A socket box hangs from a small carrier that rolls inside a plastic rail. Four wheels carry it, so we need 80,000 a year.

Measure outward from the rail's centre plane. The carrier's axle bearing ends at 8.0 mm. The steel axle is 3 mm in diameter, knurled at its end, and stops at 12.5 mm; it turns with the wheel. The floor that the wheel rolls on is flat and lies 7 mm below the axle's centre. A rib on that floor ends at 7.5 mm. Plastic claws begin at 14.95 mm, and behind them, at 16.25 mm, is bare copper at 380 V, so the axle's end must not be exposed toward it. One wheel may see 50 N when somebody pulls the cord. Movement is by hand, slow and occasional, in a dry, linty hall.

Acetal slides and rolls well dry, and it insulates. The wheel is 14 mm in diameter, as the axle height demands, and 5.8 mm wide. It spans 8.2 to 14.0 mm from the centre plane, which leaves 0.2 mm to the bearing and about 1 mm to the claws.

The bore is blind. It is 4.3 mm deep, so the axle's end bottoms in it and 1.5 mm of plastic covers the steel on the live side. At 2.9 mm diameter it is 0.1 mm tight on the axle, and the knurl keeps it from slipping.

A ring-shaped recess 2.9 mm deep in the outer face leaves a 1.8 mm rim and a 6.5 mm hub. The hub's wall is then also 1.8 mm. The web between them is still 2.9 mm thick, so it cools last and can draw the tread in on its inner half. Even 1% more shrinkage there takes only 0.07 mm off the 7 mm radius, which does no harm at hand speed.

The model, in CadQuery:

```python
"""Wheel. Its inner face lies on z = 0, 8.2 mm from the rail's centre plane, and z points outward."""

import cadquery as cq

WHEEL_D = 14
WHEEL_T = 5.8
WHEEL_RIM = 1.8
WHEEL_HUB = 6.5
WHEEL_Y = 8.2
AXLE_D = 3
AXLE_L = 25
AXLE_GRIP = 0.1
AXLE_SEAT = AXLE_L / 2 - WHEEL_Y  # depth of the axle's knurled end in the blind hub, which keeps the steel away from the live copper

bore = cq.Workplane("XY").circle((AXLE_D - AXLE_GRIP) / 2).extrude(AXLE_SEAT)
recess = (
    cq.Workplane("XY", origin=(0, 0, WHEEL_T))
    .circle(WHEEL_D / 2 - WHEEL_RIM)
    .circle(WHEEL_HUB / 2)
    .extrude(-WHEEL_T / 2)
)

wheel = cq.Workplane("XY").circle(WHEEL_D / 2).extrude(WHEEL_T).cut(bore).cut(recess)

result = wheel
```
